Between a welding robot's elbow and its wrist fork runs a hollow forearm, with the wrist's cables inside. Measured along its axis from the elbow hub's front face:

- Hub: a disc 137.9 mm across and 10 thick, behind that face, with eight M6 threads on a 126 circle and, on that circle midway between two of them, a 6 mm pin that stands out 6. A fixed ring behind it ends at −12 and must not be touched.
- Fork: starts at 285, about 108 mm square, with a 76 mm bore 5 deep, four M6 threads at ±38 by ±38 mm, and a 6 mm pin hole 46 mm from the axis, on the same side as the hub's pin. A rubber cable grip, 70 mm across, lies in the fork from 289 on, and the forearm must hold it there.
- Loads at the hub: 400 N m bending, 88 N m twist.
- Cable plugs up to 19.2 mm across pass through.
- Zero mark: the elbow housing has a slot 6 mm wide in its rim, in line with the hub's pin. The forearm needs its mate, so that a blade in both sets the fourth axis to zero.
- Screws at both ends must be reachable from outside.
- The lighter the better, as the third axis lifts it. Spatter outside. Yearly need: 400.

Bending and twist together call for a round tube, and low weight for aluminium. A flange at one end and a square face at the other make it a casting: A356, sand cast lying round a single core.

The tube is 102 mm outside with an 8 mm wall. At 400 N m it sees 400,000 / 51,500 = 8 MPa, so it is stiff rather than merely strong enough.

At the elbow it widens to a bell 154 mm across. A 138 mm bore, 11 deep, centres it on the hub and leaves 1 mm to the fixed ring. The screws go in from the front, through 13 mm of metal.

Toward the wrist the round grows into a square of about 108 mm to match the fork, and the bore narrows to 64 mm, which leaves metal for the screws. Scoops milled into the four corners let the M6 screws in from the side, with 12 mm under their heads. The scoops' floors lie 29.5 mm from the middle, so the corner's 3.2 mm radius ends at 32.7 mm, just short of the heads' edges at 33, and the heads seat flat. With floors at 31 mm the radius would still stand 0.2 mm high under those edges. The deeper floors leave 9.7 mm of metal to the bore. A 76 mm spigot, 4 mm long, centres the fork and keeps the cable grip in.

The part in CadQuery (millimetres):

```python
"""Forearm tube. x runs along its axis toward the wrist; the hub's front face is at x = 172."""

import math
import cadquery as cq

PILOT_PLAY = 0.04
LEAD = 0.5  # chamfer on spigots and at the mouths of seats
CLEARANCE = {3: 3.4, 4: 4.5, 5: 5.5, 6: 6.6, 8: 9, 10: 11, 16: 16.5}
DRILL_POINT = 140
MARK_WIDE = 6  # zero mark: a slot in the bell's rim; a 6 mm blade enters it and its mate in the elbow housing only at zero
BARREL_R = 78
BELL_X, BELL_R, BELL_FACE, HUB_FACE, HUB_D, HUB_CIRCLE = 161, 77, 185, 172, 138, 126
TUBE_R, TUBE_WALL, TUBE_END, TUBE_SQUARE = 51, 8, 457, 54
SCOOP_X, SCOOP_SEAT, SCOOP_FLOOR, FORK_SCREW, FORK_PILOT = 402, 445, 29.5, 38, 76  # the floor's corner radius ends short of the screws' heads


def turned(profile):
    """Revolves (x, radius) corners about the x axis."""
    return cq.Workplane("XY").polyline(profile).close().revolve(360, (0, 0, 0), (1, 0, 0))


def reamed(x, y, size, deep, way):
    """H7 hole for a dowel, drilled 2 deeper"""
    r, drilled = round(size - 0.2, 1) / 2, deep + 2
    tip = drilled + r / math.tan(math.radians(DRILL_POINT / 2))
    profile = [(0, 0), (0, size / 2), (way * deep, size / 2), (way * deep, r), (way * drilled, r), (way * tip, 0)]
    return turned(profile).translate((x, y, 0))


def section(x, half, power, slope):
    """A full oval across X at x, widest at y = 0, whose halves lean in by the draft. Fullness 2 is an ellipse, 6 nearly square."""
    edges = []
    lean = slope * half
    for high in (half, -half):
        turns = [k * math.pi / 400 for k in range(401)]
        rise = [abs(math.sin(t)) ** (2 / power) if 0 < k < 400 else 0 for k, t in enumerate(turns)]
        fine = [
            cq.Vector(x, high * r, (lean * r - half) * math.copysign(abs(math.cos(t)) ** (2 / power), math.cos(t)))
            for t, r in zip(turns, rise)
        ]
        run = [0]
        for a, b in zip(fine, fine[1:]):
            run.append(run[-1] + (b - a).Length)
        points = [fine[0]]
        for k in range(1, 12):
            s = run[-1] * k / 12
            i = sum(length <= s for length in run) - 1
            points.append(fine[i] + (fine[i + 1] - fine[i]) * ((s - run[i]) / (run[i + 1] - run[i])))
        points.append(fine[-1])
        ways = [cq.Vector(0, way * high, lean).normalized() * (run[-1] / 12) for way in (1, -1)]
        edges.append(cq.Edge.makeSpline(points, tangents=ways, parameters=list(range(13)), scale=False))
    return cq.Wire.assembleEdges(edges)


def even(rows, count=14):
    """Rows at even steps, on curves that pass through the given ones without overshoot."""
    steps = [b[0] - a[0] for a, b in zip(rows, rows[1:])]
    rates = [[(v - u) / h for u, v in zip(a, b)] for a, b, h in zip(rows, rows[1:], steps)]
    slopes = [rates[0], *([2 * p * q / (p + q) if p * q > 0 else 0 for p, q in zip(a, b)] for a, b in zip(rates, rates[1:])), rates[-1]]
    out = []
    for i in range(count):
        s, k = i * sum(steps) / (count - 1), 0
        while k < len(steps) - 1 and s > steps[k]:
            s, k = s - steps[k], k + 1
        t, h = s / steps[k], steps[k]
        out.append([(1 + 2 * t) * (1 - t) ** 2 * a + t * (1 - t) ** 2 * h * p + t * t * (3 - 2 * t) * b + t * t * (t - 1) * h * q
                    for a, b, p, q in zip(rows[k], rows[k + 1], slopes[k], slopes[k + 1])])
    return out


def flowing(rows, draft=1.5):
    """A smooth cast body along X through rows (x, half width, fullness), parted on the plane y = 0."""
    return cq.Solid.makeLoft([section(*row, math.tan(math.radians(draft))) for row in even(rows)])


TUBE_ROWS = [(BELL_FACE - 6, TUBE_R + 0.5, 2), (300, TUBE_R, 2), (380, TUBE_R, 2), (420, TUBE_R + 1.5, 3.2), (TUBE_END, TUBE_SQUARE, 4.6)]
TUBE_SPIGOT = [
    (TUBE_END, FORK_PILOT / 2 - PILOT_PLAY / 2),
    (TUBE_END + 4 - LEAD, FORK_PILOT / 2 - PILOT_PLAY / 2),
    (TUBE_END + 4, FORK_PILOT / 2 - LEAD),
]

# skin
bell = turned([
    (BELL_X, 0), (BELL_X, BELL_R), (BELL_X + 13, BELL_R), (BELL_FACE, BELL_R - 8),
    (BELL_FACE, TUBE_R + 4), (BELL_FACE + 8, TUBE_R - 2), (BELL_FACE + 8, 0),
])
bell = bell.edges(cq.selectors.NearestToPointSelector((BELL_X + 13, 0, 0))).fillet(16)
skin = cq.Workplane(obj=flowing(TUBE_ROWS, draft=1)).union(bell)

# room
inner = TUBE_R - TUBE_WALL
room = turned([(BELL_X - 5, 0), (BELL_X - 5, inner), (360, inner), (400, 32), (TUBE_END + 10, 32), (TUBE_END + 10, 0)])
room = room.edges(cq.selectors.BoxSelector((350, -1, -1), (410, 1, 1))).fillet(20)

# scoops behind the fork's flange, one at each corner
scoop = (
    cq.Workplane("XY")
    .box(SCOOP_SEAT - SCOOP_X, 30, 75 - SCOOP_FLOOR, centered=False)
    .translate((SCOOP_X, SCOOP_FLOOR, SCOOP_FLOOR))
    .edges("|Y and <Z and <X").fillet(8)
    .edges("|Y and <Z and >X").fillet(3.2)
)
scoops = scoop.mirror("XZ", union=True).mirror("XY", union=True)

bell_seat = turned([
    (HUB_FACE, 0), (HUB_FACE, HUB_D / 2), (BELL_X + LEAD, HUB_D / 2), (BELL_X, HUB_D / 2 + LEAD), (BELL_X, 0),
])
bell_screws = (
    cq.Workplane("YZ", origin=(BELL_FACE, 0, 0))
    .polarArray(HUB_CIRCLE / 2, 22.5, 360, 8)
    .circle(CLEARANCE[6] / 2)
    .extrude(-(BELL_FACE - HUB_FACE + 0.5))
)
fork_screws = (
    cq.Workplane("YZ", origin=(SCOOP_SEAT, 0, 0))
    .rarray(2 * FORK_SCREW, 2 * FORK_SCREW, 2, 2)
    .circle(CLEARANCE[6] / 2)
    .extrude(TUBE_END - SCOOP_SEAT + 0.5)
)
bell_pin = reamed(HUB_FACE, HUB_CIRCLE / 2, 6, 7, 1)
tube_pin = reamed(TUBE_END, FORK_PILOT / 2 + 8, 6, 6, -1)
bell_mark = (
    cq.Workplane("YZ", origin=(BELL_X - 1, BARREL_R - 2 + 3, 0))
    .slot2D(6 + MARK_WIDE, MARK_WIDE)
    .extrude(6 + 1)
)

forearm = (
    skin
    .union(turned([(TUBE_END, 0), *TUBE_SPIGOT, (TUBE_END + 4, 0)]))
    .cut(room)
    .cut(scoops)
    .cut(bell_seat)
    .cut(bell_screws)
    .cut(fork_screws)
    .cut(bell_pin)
    .cut(tube_pin)
    .cut(bell_mark)
)

result = forearm
```
